The keypad's circuit board hangs under a mower's ASA top panel, where spray and condensation reach it. Close it off from below.

Origin: the centre of the keypad's top face, z up. The keypad is 76 mm long, 90 wide at the front (y -38) and 84 at the rear, with 7 mm corners. Round it the panel offers a flat underside at z -5, from 4.5 mm inside that outline to 3.3 outside.

The board, 76 x 66, has its underside at z -12.6. Plugs at (-32, 0), (-5, -28) and (8, -28) point down, and their leads need room to z -25. Below, a hump on the chassis reaches z -31.7; it lies under x -21 to 43, from y -13 to the rear.

Leads pass through two split grommets, made for 20 mm holes in a 3.5 mm wall. A snap-in membrane vent for a 12 mm hole must let the sounder be heard. Below the wall the grommets stand out by 1.5 mm, and the vent, 17 mm across, by 6.3. It is opened only for repair. Annual need: 60,000.

A deep moulded tray seals the board with one joint. It is ASA like the panel, so both expand alike and a glued rim isn't sheared by the sun's heat.

The rim lies at z -5 and runs from 0.2 to 3 mm outside the keypad's outline. That gives a 2.8 mm glue face, all of it on the panel's flat.

The floor's inner face is at z -26, which gives the leads their bending room. It is 3.5 mm thick, as the grommets need, so the tray ends at -29.5, clear of the hump. The outer bottom edge is rounded by 4 mm and the inner by 1.5, which keeps the wall even round the corner.

One 20 mm grommet hole lies close to the plug at the side, at (-29, 0). The other, at (0, -24), serves the two plugs at the front. The vent's hole, at (-32, 25), keeps clear of both. The vent hangs down to z -35.8, lower than the hump's top, but passes beside the hump with 2.5 mm to spare. All three are cored along the mould's draw, so no slides are needed.

CAD program (build123d, mm):

```python
"""Keypad tray."""

from math import atan2, copysign, cos, radians, tan
from build123d import *

DRAFT = 1
WALL = 3.5
THIN = 3
THIN_CORNER = 1.5
GROMMET_HOLE = 20
VENT_HOLE = 12
KEYPAD = [(45, -38, 7), (42, 38, 7)]
KEYPAD_T = 2
TRAY_Z, TRAY_GROMMETS, TRAY_VENT = (-KEYPAD_T - THIN, -26), [(-29, 0), (0, -24)], (-32, 25)  # the vent lets the sounder be heard
ADD = Mode.ADD
CUT = Mode.SUBTRACT


def slope(height, angle=DRAFT):
    return abs(height) * tan(radians(angle))


def whole(half):
    """A symmetric outline from the corners of its left half, front to rear."""
    return [*half, *[(-c[0], *c[1:]) for c in reversed(half) if c[0]]]


def outline(corners, grow=0.0, z=0.0):
    """A sketch from corners (x, y, radius), offset outward by grow, at height z."""
    if sum(a[0] * b[1] - b[0] * a[1] for a, b in zip(corners, [*corners[1:], corners[0]])) < 0:
        corners = corners[::-1]
    points, arcs = [Vector(c[0], c[1], z) for c in corners], []
    for k, c in enumerate(corners):
        come, go = (points[k] - points[k - 1]).normalized(), (points[(k + 1) % len(points)] - points[k]).normalized()
        turn = atan2(come.cross(go).Z, come.dot(go))
        out = Vector(come.Y + go.Y, -come.X - go.X).normalized()
        tip = points[k] + out * (grow / cos(turn / 2))
        r = max(c[2] + copysign(1, turn) * grow, 0.2) if len(c) > 2 and c[2] else 0
        reach, sag = r * abs(tan(turn / 2)), copysign(r * (1 / cos(turn / 2) - 1), turn)
        arcs.append((tip - come * reach, tip - out * sag, tip + go * reach) if r else (tip,))
    edges = []
    for arc, after in zip(arcs, [*arcs[1:], arcs[0]]):
        edges += [Edge.make_three_point_arc(*arc)] if len(arc) == 3 else []
        edges.append(Edge.make_line(arc[-1], after[0]))
    return Face(Wire(edges))


def drafted(corners, z0, z1, grow=0.0, angle=DRAFT):
    """The outline drawn from z0 to z1, leaning in by the draft."""
    return Solid.make_loft([outline(corners, g, z).outer_wire() for g, z in ((grow, z0), (grow - slope(z1 - z0, angle), z1))], ruled=True)


def rounded(solid, z, radius):
    """The solid with its edges at a level rounded."""
    return solid.fillet(radius, solid.edges().filter_by_position(Axis.Z, z - 0.01, z + 0.01))


def turned(*profile):
    """A profile of (radius, z) revolved about z."""
    return Solid.revolve(Face(Wire.make_polygon([(r, 0, z) for r, z in profile])), 360, Axis.Z)


def peg(d, z0, z1, angle=DRAFT):
    """A round boss or core pin: d across at z0, drafted toward z1."""
    return turned((0, z0), (d / 2, z0), (d / 2 - slope(z1 - z0, angle), z1), (0, z1))


def at(shape, places):
    return [shape.moved(s if isinstance(s, Location) else Pos(*s[:2])) for s in places]


def put(shape, places, mode=ADD):
    """The same feature at each spot."""
    add(at(shape, places), mode=mode)


rim, floor = TRAY_Z
with BuildPart() as tray:
    add(rounded(drafted(whole(KEYPAD), rim, floor - WALL, THIN), floor - WALL, 4))
    add(rounded(drafted(whole(KEYPAD), rim, floor, 0.2), floor, THIN_CORNER), mode=CUT)
    put(peg(GROMMET_HOLE + 0.15, floor - WALL, floor), TRAY_GROMMETS, CUT)
    put(peg(VENT_HOLE + 0.15, floor - WALL, floor), [TRAY_VENT], CUT)

result = tray.part
```
